When a mill's 141 kg chamber is rolled out for service, it runs onto two pull-out rails beside two fixed ones. Something must join the tips of the fixed rails and hold up the pull-out ones, which slide over it.

Measured from the mill's centre line and the underside of the rails:
- Fixed rails, 15 mm wide, centred at y = ±162.75 mm. Each has an M8 thread in its underside, 20 mm behind the tip.
- Pull-out rails, 15 mm wide, centred at y = ±147.25 mm, with their undersides level with the fixed ones. Each presses down with up to 3.2 kN, a leaning fitter included.
- Everything stays below the rails, between the walls of a trough 396 mm apart.
- Beads, paint and washing water fall on it.
- 60 a year.

A straight flat bar across the undersides does both jobs. Each pull-out rail presses only 15.5 mm inboard of the screw that holds the bar up, so the bending moment is 3,200 N x 15.5 mm, or 50 Nm. A 40 x 10 mm bar has a section modulus of 667 mm³ and sees 74 MPa, well below the 210 or so at which 304 yields.

The bar is 349.5 mm long, which takes it 12 mm past the centre of each fixed rail and leaves 23 mm to either trough wall. Two 9 mm holes, in the middle of its width, take M8 screws from below, so the top stays free for the sliding rails.

Bright flat bar in 304 comes with a smooth face at the right size. It is sawn to length and drilled twice, and needs neither milling nor paint that the rails would scrape off.

The model, in OpenSCAD:

```openscad
// Rail tie. Joins the rails' tips from below, and carries the extensions.

$fn = 96;

BAR = 10;
POST_Y = 184;
POST_FLAT = 9;
RAIL_W = 15;
RAIL_GAP = 0.5;
AXLE_L = 40;
TRACK_Y = POST_Y - POST_FLAT - AXLE_L / 2;
RAIL_Y = TRACK_Y + (RAIL_W + RAIL_GAP) / 2;
TIE_W = 40;

eps = 0.01;

translate([TIE_W / 2, 0, -BAR])
    difference() {
        translate([-TIE_W / 2, -(RAIL_Y + 12), 0])
            cube([TIE_W, 2 * (RAIL_Y + 12), BAR]);
        for (y = [-RAIL_Y, RAIL_Y])
            translate([0, y, -eps])
                cylinder(d = 9, h = BAR + 2 * eps);
    }
```
